Plugs leave a vibrating feeder bowl on tracks that run round its outside. Two brackets of one design, welded on, carry these tracks.

- The bowl's wall is 2 mm stainless steel, with an outside radius of 123.
- The first track's underside is level. It reaches 44 out from the wall, including its fence. The second track slopes 7 degrees lengthwise and rests on its bracket near the outer end.
- Each bracket carries about 0.25 kg of track and plugs. The bowl shakes up and down with 2 g at 50 Hz, so reckon with 8 N at the outer end. Sideways shaking is taken by the tracks themselves.
- Rejected plugs, 26 long, slide along a pan 60 below the first track and must pass freely.
- The bowl and its brackets are coated after welding.
- 400 brackets a year.

The bracket is a short cantilever, so its depth should follow the bending moment: 18 at the wall and 5 at the tip, over a length of 44. At the root 8 N x 44 mm on a section of 2 x 18 (108 mm³) gives about 3 MPa. That is low on purpose, because a weld shaken 50 times a second has no fatigue strength to spare.

I cut it flat from 2 mm 304 by laser. The same steel and thickness as the wall make an even weld, with no thick side to draw the heat. The top edge is straight, so it lies along the level track from wall to fence. The sloping track touches it only near the tip and is welded there, which saves a second shape. Below the root 42 stays free for the plugs in the pan. The lower outer corner is rounded to 2.

The part in build123d (millimetres):

```python
"""Track rib."""

import math
from build123d import *

def pair(half, middle=0):
    return (middle - half, middle + half)


BOWL_T = 2
RIB_LENGTH = 44
RIB_H = 18


def outline(corners):
    """A sketch through corners (u, v) or (u, v, radius)."""
    with BuildSketch() as sketch:
        Polygon(*[c[:2] for c in corners], align=None)
        for u, v, radius in [c for c in corners if len(c) > 2 and c[2]]:
            fillet(sketch.vertices().sort_by_distance((u, v, 0))[0], radius)
    return sketch.sketch


def prism(sketch, axis, span, mode=Mode.ADD):
    """Extrudes a sketch in (y, z), (x, z) or (x, y) along the remaining axis."""
    plane, start = {"x": (Plane.YZ, span[0]), "y": (Plane.XZ, -span[1]), "z": (Plane.XY, span[0])}[axis]
    extrude(plane.offset(start) * sketch, span[1] - span[0], dir=plane.z_dir, mode=mode)


cant = 0

fall = RIB_LENGTH * math.tan(math.radians(cant))
with BuildPart() as rib:
    prism(outline([(0, 0), (0, -RIB_H), (RIB_LENGTH, -fall - 5, 2), (RIB_LENGTH, -fall)]), "y", pair(BOWL_T / 2))

result = rib.part
```
